This part is the middle of the water-cooled wall of a rotary sputtering target, and 200 are needed a year. Taking one end as datum, it joins a steel end piece at 0 and another at 508 mm. Each has a neck 133 mm outside and 126 mm inside at the joint, narrowing to a 125 mm bore within 3 mm. An indium-tin sleeve is cast round the outside with a 133 mm bore, and a fixed magnet bar lies inside, so a 124.9 mm gauge must pass through and the magnets' field must not be disturbed. Water at 3.4 bar gauge fills the bore with vacuum beyond the wall, 2 kW of heat crosses it, and stress must stay under a quarter of yield.

The wall must hold 4.4 bar, pass heat and stay non-magnetic. I choose seamless 304L tube, sawn to length and faced. It is welded to both end pieces, then bored and skimmed in line with them, so it goes to the weld at 134 × 5 mm, with the wider bore at its ends already cut. That is no standard tube size, and 0.5 mm a side would not surely clean up a mill tube, whose diameter may be 1% or 1.3 mm off. The stock is therefore 139.7 × 10 mm, turned and bored to 134 × 5 mm before welding.

Finished, it is 133 mm outside and 125 mm inside, which continues the end pieces' bore and clears the gauge by 0.1 mm. At 15 W/m K, 2 kW drops under 3 C through the 4 mm wall, so a better conductor would gain little.

Each end is square for a butt weld. Over the last 2.5 mm the bore opens to 126 mm, then slopes back at 45 degrees. This matches the neck's 3.5 mm wall and gives the weld bead 0.5 mm of room outside the clear bore. Hoop stress there is 0.44 × 63 / 3.5 = 7.9 MPa, about a twentieth of the steel's yield.

The part in FreeCAD (millimetres):

```python
"""Backing tube."""

import FreeCAD as App
import Part
from FreeCAD import Vector

LENGTH = 570
TUBE_D, BORE_D = 133, 125
STUB_L = 20
BAND_W = 8
SLEEVE_AT = STUB_L + BAND_W
NECK_L = 3  # end piece's neck: sets the seam clear of its collar (BAND_W wide), between equal walls
RELIEF_W, RELIEF_DEPTH = 3, 0.5  # each side of the seam
WELD_AT = SLEEVE_AT + NECK_L
TUBE_L = LENGTH - 2 * WELD_AT

# Half section of the tube, with the relief in the bore at both ends
section = Part.Face(Part.makePolygon([
    Vector(BORE_D / 2 + RELIEF_DEPTH, 0, 0),
    Vector(BORE_D / 2 + RELIEF_DEPTH, 0, RELIEF_W - RELIEF_DEPTH),
    Vector(BORE_D / 2, 0, RELIEF_W),
    Vector(BORE_D / 2, 0, TUBE_L - RELIEF_W),
    Vector(BORE_D / 2 + RELIEF_DEPTH, 0, TUBE_L - RELIEF_W + RELIEF_DEPTH),
    Vector(BORE_D / 2 + RELIEF_DEPTH, 0, TUBE_L),
    Vector(TUBE_D / 2, 0, TUBE_L),
    Vector(TUBE_D / 2, 0, 0),
    Vector(BORE_D / 2 + RELIEF_DEPTH, 0, 0),
]))
tube = section.revolve(Vector(0, 0, 0), Vector(0, 0, 1), 360)

result = tube
Part.show(result)
```
